Two of these pieces hold each gearmotor of a small robot car upright on its deck, one on each flank of the gearbox. 160,000 are needed a year. Heights are from the deck's underside.

- Deck: 3 mm sheet that varies from 2.85 to 3.15, with an opening of 12 × 3.4 mm for the piece. On the outer flank the opening is a notch in the deck's edge, and only 1.6 mm of the piece's thickness lies under the deck.
- Gearbox: flat flank, two M3 screws at heights 5.75 and 23.25. The lower screw's nut rests on the deck's top face and so sets the height.
- A peg on the gearbox begins 7.2 mm to one side of the screws' line.
- Next deck: 33 mm up. Floor: 18 mm down; keep 10 mm clear.
- Load: the wheel lifts the gearbox at its axle, 20.5 mm from the screws' line on the peg's side, and the piece must pass up to 25 N upward into the deck.
- The owner fits it with a screwdriver.

The load pulls upward, so a T with its head under the deck carries it without any fastener in the deck. It is laser-cut from 3 mm acrylic, which needs no tool.

The stem is 11.7 mm wide, 0.3 less than its opening, and rises 27.5 mm, which leaves 2.5 mm of sheet above the upper hole. The head is 16 × 5 mm and keeps 13 mm off the floor. Its shoulders overlap the deck by 2 mm at each end. The axle lies beyond the head, so the lift tips the gearbox and the shoulder nearer the axle bears alone: 25 N / (2.0 × 1.6 mm²) = 7.8 MPa in the notch, where acrylic stands about 70 MPa.

The nut sets the gearbox's height from the deck's top, but the head bears below, so sheet thickness shifts the holes by 0.15 mm. The upper hole is 3.5 mm and gives 0.25 mm each way. The lower is a slot 6.2 mm long, which takes its screw wherever the upper one puts it.

The model, in OpenSCAD:

```openscad
// Motor tab. A T whose shoulders, on y = 0, bear under the deck.

$fn = 96;

M3_HOLE = 3.2;
NUT_AF = 5.5;
SHEET = 3; // extruded, ISO 7823-2, so 2.85 to 3.15; a kit's decks and tabs are cut from one sheet
TAB_SLOT_L = 12;
TAB_PLAY = 0.3;
TAB_H = 32.5;
TAB_R = 1.5;
TAB_HOLE = 3.5; // lets the tab move 0.25 each way, to set its head against a thick or a thin deck
TAB_HEAD_W = 16;
TAB_HEAD_H = 5;
TAB_HEAD_R = 0.5;
TAB_ADJUST = 3; // the lower hole is a slot, so that it takes its screw wherever the upper one puts it
MOUNT_PITCH = 17.5;
WHEEL_D = 65;
AXLE_Z = WHEEL_D / 2;
LOWER_Z = AXLE_Z - MOUNT_PITCH / 2 - NUT_AF / 2 - SHEET; // the lower nuts lie with a flat on the deck
TAB_HOLE_Z = AXLE_Z - MOUNT_PITCH / 2 - LOWER_Z;

// A rectangle that stands on y = 0, with its two far corners rounded.
module round_ended(w, h, r) {
    hull() {
        translate([-w / 2, 0])
            square([w, h - r]);
        for (x = [r - w / 2, w / 2 - r])
            translate([x, h - r])
                circle(r);
    }
}

module outline() {
    round_ended(TAB_SLOT_L - TAB_PLAY, TAB_H - TAB_HEAD_H, TAB_R);
    mirror([0, 1])
        round_ended(TAB_HEAD_W, TAB_HEAD_H, TAB_HEAD_R);
}

module tab() {
    linear_extrude(SHEET)
        difference() {
            outline();
            hull()
                for (y = [-TAB_ADJUST / 2, TAB_ADJUST / 2])
                    translate([0, TAB_HOLE_Z + y])
                        circle(d = M3_HOLE);
            translate([0, TAB_HOLE_Z + MOUNT_PITCH])
                circle(d = TAB_HOLE);
        }
}

tab();
```
